An infrared receiver and a lamp inside a window cleaning robot must look out through its floor toward the glass. The part wanted here closes the floor's opening and lets their light through. With the floor's outer face as datum, the floor is 2 mm thick and its opening measures 9.8 x 19.8 mm with 2.1 mm corner radii. The circuit board with both components is 14 mm wide and lies at 6.5 mm, components facing the opening. It is held by two screws, 15 mm to either side of the opening's middle along its length, in bosses whose feet spread to 3.1 mm radius. Damp cloths work close by. The robot takes one, so 60,000 are made a year.

Clear polycarbonate passes both visible light and near infrared, and it survives knocks against a window frame. I mould it as a small open box instead of a flat pane, because the board can then hold it and no glue gets near the optical face.

The lower end, 9.6 x 19.6 mm, fills the opening with 0.1 mm of room all round and ends flush with the floor. Above the floor the box steps out to 11.2 x 21.2 mm. That shoulder rests on the floor's inner face, and the side walls rise to 6.5 mm, where the board traps them when it is screwed down. Along its length the box stops short of the spread feet of the screw bosses.

The pane itself is 1.5 mm thick. The hollow above it is 7.6 x 17.6 mm at its mouth, to take the components. The hollow and the outside above the shoulder are drafted 1°, and the mould parts at the shoulder, away from the view.

CAD program (build123d, mm):

```python
"""Underside window.

Z points into the robot; the floor's outer face, the brief's datum, lies at FLOOR_Z and not at zero.
"""

import functools
from build123d import *

WALL = 2
DRAFT = 1
FLOOR_Z = 19
FLOOR_TOP = FLOOR_Z + WALL
WINDOW_SIZE = (9.6, 19.6)
UNDER_Z = 25.5


def prism(sketch, z0, z1, taper=0):
    """A plan outline from z0 to z1, narrowing by the taper."""
    with BuildPart() as part:
        root = Plane((0, 0, z0), z_dir=(0, 0, z1 - z0))
        extrude(sketch.moved(Pos(0, 0, z0)), abs(z1 - z0), dir=root.z_dir)
        if taper:
            draft(part.faces().filter_by(Axis.Z, reverse=True), root, taper)
    return part.part


def rounded(w, h, r=0):
    with BuildSketch() as sketch:
        RectangleRounded(w, h, r) if r else Rectangle(w, h)
    return sketch.sketch


@functools.cache
def make_under_window():
    w, h = WINDOW_SIZE
    with BuildPart() as window:
        add(prism(rounded(w, h, 2), FLOOR_Z, FLOOR_TOP))
        add(prism(rounded(w + 1.6, h + 1.6, 2.8), FLOOR_TOP, UNDER_Z, DRAFT))
        add(prism(rounded(w - 2, h - 2, 1), UNDER_Z, FLOOR_Z + 1.5, DRAFT), mode=Mode.SUBTRACT)
    return window.part


result = make_under_window()
```
